Five steel slabs of 59 kg each fill a rear corner of the truck as counterweight. This part is the shelf under them. Take distances back from the rear bulkhead, across from the truck's centreline and up from the ground.

The shelf lies between the drive unit's cheek, whose outer face is at 265 mm, and the side plate's inner face at 458 mm. The cheek ends 338 mm back. The slabs' underside is at 137 mm. Two M16 rods come down through them, midway across, 60 and 280 mm back, and have to be anchored here.

If the truck leans on its stabiliser, a rib at 360 to 375 mm across pushes up with as much as 7.5 kN, between 215 and 338 mm back. The stabiliser's seat, at 92 mm, limits the depth. 120 pieces a year.

The weight of the slabs is the smaller load: 295 kg spread over the shelf. The stabiliser decides. Its 7.5 kN acts near the middle of a 193 mm span and gives about 360 N m. Counting only the 123 mm above the rib, less a rod's 16 mm hole, a 20 mm plate sees about 50 MPa; at 10 mm it would be about 200.

So I cut a 193 x 338 mm rectangle from 20 mm S355 on the laser. It fits between cheek and side plate and is welded to them and to the bulkhead.

The same thickness lets me tap the two M16 holes straight into the plate, with 20 mm of thread. The rods then need no nuts underneath, where nobody could hold a spanner once the truck stands on its wheels. The rear hole opens onto the rib, whose inboard face crosses it 1.5 mm from its centre. The weld along that face must leave out 30 mm at the hole, or it runs into the thread.

The part in CadQuery (millimetres):

```python
"""Ballast floor. x = 0 is its middle, 361.5 from the truck's centreline; y = 0 is the rear bulkhead, with -y towards the back; z = 0 is its underside, 117 above the ground."""

import cadquery as cq

HALF = 470
SKIRT_T = 12
INNER = HALF - SKIRT_T
CHEEK_X = 240
CHEEK_T = 25
BAY_BACK = -338
BALLAST_RODS = (-60, -280)
BALLAST_FLOOR_T = 20


def make_ballast_floor():
    half = (INNER - CHEEK_X - CHEEK_T) / 2
    return (
        cq.Workplane("XY")
        .center(0, BAY_BACK / 2)
        .rect(2 * half, -BAY_BACK)
        .center(0, -BAY_BACK / 2)
        .pushPoints([(0, y) for y in BALLAST_RODS])
        .circle(16 / 2)
        .extrude(BALLAST_FLOOR_T)
    )


result = make_ballast_floor()
```
